This is the fixed root of a small robotic finger: it carries the first hinge and holds the lower end of a soft skin. Heights are from the stand's top face; the finger bends toward +x.

Requirements:
- Sit in a round seat of 24.4 mm, 1.5 mm deep. The seat's floor has a 3.2 × 4 mm slot at x = −8, its length along x, and a 2.6 mm hole on the axis. A 2.2 mm tapping screw comes up 7 mm through it.
- Carry a pin along y at height 9, 1.15 mm thick at most. The moving link, 10.5 mm round, holds it in two cheeks 5 mm apart. They reach 2.8 mm round the pin, and their flats slope on to 3 mm below it: 4.6 mm behind the pin at 0°, and 2.8 mm in front of it at 60°. The slot's floor is 3.8 mm from the pin.
- Stop that link at 0° and 60°, under 0.1 N m.
- Pass two 0.3 mm lines at x = ±3.4.
- Hold the skin, up to 3.8 mm thick at eight 2.3 mm holes on a 19.5 mm circle, one toward +x. Its bore is 9.9 mm at the foot, to grip the root. Staff pull it off by hand.
- Wet use; 20 a year.

Headed pegs, line channels and a hinge in one small piece call for resin printing at 20 a year. It is printed upright, and the pivot hole is then drilled to 1.2 mm, so a 1.15 mm pin still turns.

A 24 mm flange, 1.5 mm thick, fills the seat, with a 2.8 mm peg for the slot. The screw bites in a 1.9 mm pilot, 8 mm deep.

The 10.5 mm stub ends in a 4.6 mm tongue, which leaves 0.2 mm on each side. Its nose radius of 3.4 mm clears the slot's floor by 0.4 mm. Shoulders 3 mm below the pin stop the cheeks. At 2.8 mm from the pivot, 0.1 N m is 36 N there. Beyond that the palm side falls away at 45°, so the skin can fold.

Eight stems of 2.3 mm carry 4 mm heads. Their undersides sit 3.8 mm up, level with the skin. The 1 mm line channels flare at the flange, and the hinge's rims are rounded to 0.2 mm.

The model, in CadQuery:

```python
"""Base."""

import math
import cadquery as cq

BONE_D = 10.5
J1_HEIGHT = 9
FULL_BEND = 60  # from the stop on the back to the stop on the palm side
SHOULDER, SLOT_FLOOR = 3, 3.8  # from the pivot
TONGUE_W, TONGUE_R = 4.6, 3.4
HINGE_GAP, HINGE_LEAD_IN, HINGE_RIM_R = 0.2, 0.3, 0.2
TONGUE_HOLE_D = 1.2
PIN_LEAD_IN = 0.15
STOP_X = 2.8
CHANNEL_D, CHANNEL_X = 1, 3.4  # wire channels on the back and the palm side
CHANNEL_FLARE, FLARE_DEPTH, FLARE_R = 0.4, 1.5, 3  # their mouths are trumpets
MOUTH_Z = 4.6  # from a pivot to the bending wire's mouths
TRACK_W, TRACK_R = 0.8, 3  # the stretching wire rolls over each tongue in this track
PAD_START = 6
FLANGE_D, FLANGE_T = 24, 1.5
ANCHORS, ANCHOR_CIRCLE, ANCHOR_H = 8, 19.5, 5
STEM_D, HEAD_D, HEAD_T, HEAD_EDGE = 2.3, 4, 1.2, 0.2
FLANGE_PEG = (-8, 0)  # clocks the finger in its seat
STUB_PILOT_D = 1.9
STUB_PILOT_DEPTH = 8
SEAT_LEAD_IN = 0.3
PEG_D = 2.8
PEG_H = 2.5
PEG_LEAD_IN = 0.5


def knuckle_outline(radius, first, last):
    """The tongue's end from the side, drawn upside down: square on the back, round under the pivot, slanted on the palm side."""

    def nose(angle):
        a = math.radians(angle)
        return radius * math.sin(a), -radius * math.cos(a)

    x, z = nose(first)
    back_x = x - BONE_D * math.cos(math.radians(first))
    back_z = z - BONE_D * math.sin(math.radians(first))
    return (
        cq.Workplane("XZ")
        .moveTo(x, z)
        .threePointArc(nose((first + last) / 2), nose(last))
        .polarLine(BONE_D, last)
        .hLineTo(back_x)
        .vLineTo(back_z)
        .close()
    )


def channel_mouth():
    """The flare of a wire channel that runs up from the origin."""
    return (
        cq.Workplane("XZ")
        .moveTo(CHANNEL_D / 2 + CHANNEL_FLARE, 0)
        .radiusArc((CHANNEL_D / 2, FLARE_DEPTH), FLARE_R)
        .lineTo(0, FLARE_DEPTH)
        .lineTo(0, 0)
        .close()
        .revolve(360, (0, 0), (0, 1))
    )


def pin_hole(d, width):
    """A hole across a link of that width, with a lead-in at both ends."""
    flare = d / 2 + PIN_LEAD_IN + HINGE_GAP
    end = width / 2 + HINGE_GAP
    neck = width / 2 - PIN_LEAD_IN
    return (
        cq.Workplane("XY")
        .polyline([(0, -end), (flare, -end), (d / 2, -neck), (d / 2, neck), (flare, end), (0, end)])
        .close()
        .revolve(360, (0, 0), (0, 1))
    )


def palm_relief(x, z):
    """What is cut beyond x, rising at 45 degrees from z: room for the skin's fold, and the bending wire's mouth. It is drawn upside down, like the tongue."""
    reach = BONE_D / 2 + HINGE_GAP
    fold = (
        cq.Workplane("XZ", origin=(0, reach, 0))
        .polyline([(x, z), (x, -reach), (reach, -reach), (reach, z + reach - x)])
        .close()
        .extrude(2 * reach)
    )
    slot_w = CHANNEL_D + 2 * CHANNEL_FLARE
    slot = (
        cq.Workplane("XY", origin=(CHANNEL_X + BONE_D / 8, 0, MOUTH_Z))
        .slot2D(BONE_D / 4 + slot_w, slot_w)
        .extrude(-BONE_D)
    )
    return fold.union(slot).union(channel_mouth().translate((CHANNEL_X, 0, MOUTH_Z)))


def tongue_cut():
    """What is cut from the stub to leave a tongue, slit on the palm side for the bending wire and grooved for the stretching wire. It is drawn upside down, with the pivot at the origin; far_end turns it over."""
    tongue = (
        knuckle_outline(TONGUE_R, 0, FULL_BEND)
        .extrude(TONGUE_W)
        .faces("|Y")
        .edges()
        .chamfer(HINGE_LEAD_IN)
        .translate((0, TONGUE_W / 2, 0))
    )
    track = (
        cq.Workplane("XZ", origin=(0, TRACK_W / 2, -BONE_D / 4))
        .rect(2 * CHANNEL_X, BONE_D / 2)
        .extrude(TRACK_W)
        .cut(cq.Workplane("XZ", origin=(0, TRACK_W, 0)).circle(TRACK_R).extrude(2 * TRACK_W))
    )
    return (
        cq.Workplane("XY", origin=(0, 0, SHOULDER))
        .rect(BONE_D + 2, BONE_D + 2)
        .extrude(-BONE_D)
        .cut(tongue)
        .union(palm_relief(STOP_X, SHOULDER))
        .union(track)
        .union(pin_hole(TONGUE_HOLE_D, TONGUE_W))
    )


def far_end(part, length):
    return part.rotate((0, 0, 0), (1, 0, 0), 180).translate((0, 0, length))


def hinge_rims(link, pivots):
    """The edges where a hinge's cuts break out of the round body. They are rounded, so that they don't cut the skin."""

    def is_rim(edge):
        points = [edge.positionAt(t) for t in (0, 0.3, 0.7, 1)]
        on_body = all(math.isclose(math.hypot(p.x, p.y), BONE_D / 2, abs_tol=1e-3) for p in points)
        at_hinge = any(all(abs(p.z - z) < PAD_START - 0.1 for p in points) for z in pivots)
        return on_body and at_hinge and any(abs(p.y) > 1e-4 for p in points)

    return link.edges().filter(is_rim)


def channels(start, end):
    return (
        cq.Workplane("XY", origin=(0, 0, start))
        .pushPoints([(-CHANNEL_X, 0), (CHANNEL_X, 0)])
        .circle(CHANNEL_D / 2)
        .extrude(end - start)
    )


def peg(place):
    return (
        cq.Workplane("XY", origin=place)
        .circle(PEG_D / 2)
        .extrude(-PEG_H)
        .faces("<Z")
        .edges()
        .chamfer(PEG_LEAD_IN)
    )


def base_bone(height):
    """Flange, peg, headed anchors and stub."""
    stems = (
        cq.Workplane("XY")
        .polarArray(ANCHOR_CIRCLE / 2, 0, 360, ANCHORS)
        .circle(STEM_D / 2)
        .extrude(ANCHOR_H)
    )
    heads = (
        cq.Workplane("XY", origin=(0, 0, ANCHOR_H))
        .polarArray(ANCHOR_CIRCLE / 2, 0, 360, ANCHORS)
        .circle(HEAD_D / 2)
        .extrude(-HEAD_T)
    )
    return (
        cq.Workplane("XY")
        .circle(FLANGE_D / 2)
        .extrude(-FLANGE_T)
        .faces("<Z")
        .edges()
        .chamfer(SEAT_LEAD_IN)
        .union(stems)
        .union(heads)
        .edges(">Z")
        .chamfer(HEAD_EDGE)
        .union(cq.Workplane("XY").circle(BONE_D / 2).extrude(height))
        .union(peg((*FLANGE_PEG, -FLANGE_T)))
    )


base = (
    base_bone(J1_HEIGHT + SLOT_FLOOR)
    .cut(far_end(tongue_cut(), J1_HEIGHT))
    .cut(channels(-FLANGE_T, J1_HEIGHT + SLOT_FLOOR))
    .cut(channel_mouth().translate((-CHANNEL_X, 0, -FLANGE_T)))
    .cut(channel_mouth().translate((CHANNEL_X, 0, -FLANGE_T)))
    .copyWorkplane(cq.Workplane(cq.Plane(origin=(0, 0, -FLANGE_T), xDir=(1, 0, 0), normal=(0, 0, -1))))
    .cskHole(STUB_PILOT_D, STUB_PILOT_D + 2 * SEAT_LEAD_IN, 90, STUB_PILOT_DEPTH)
)

result = hinge_rims(base, [J1_HEIGHT]).fillet(HINGE_RIM_R)
```
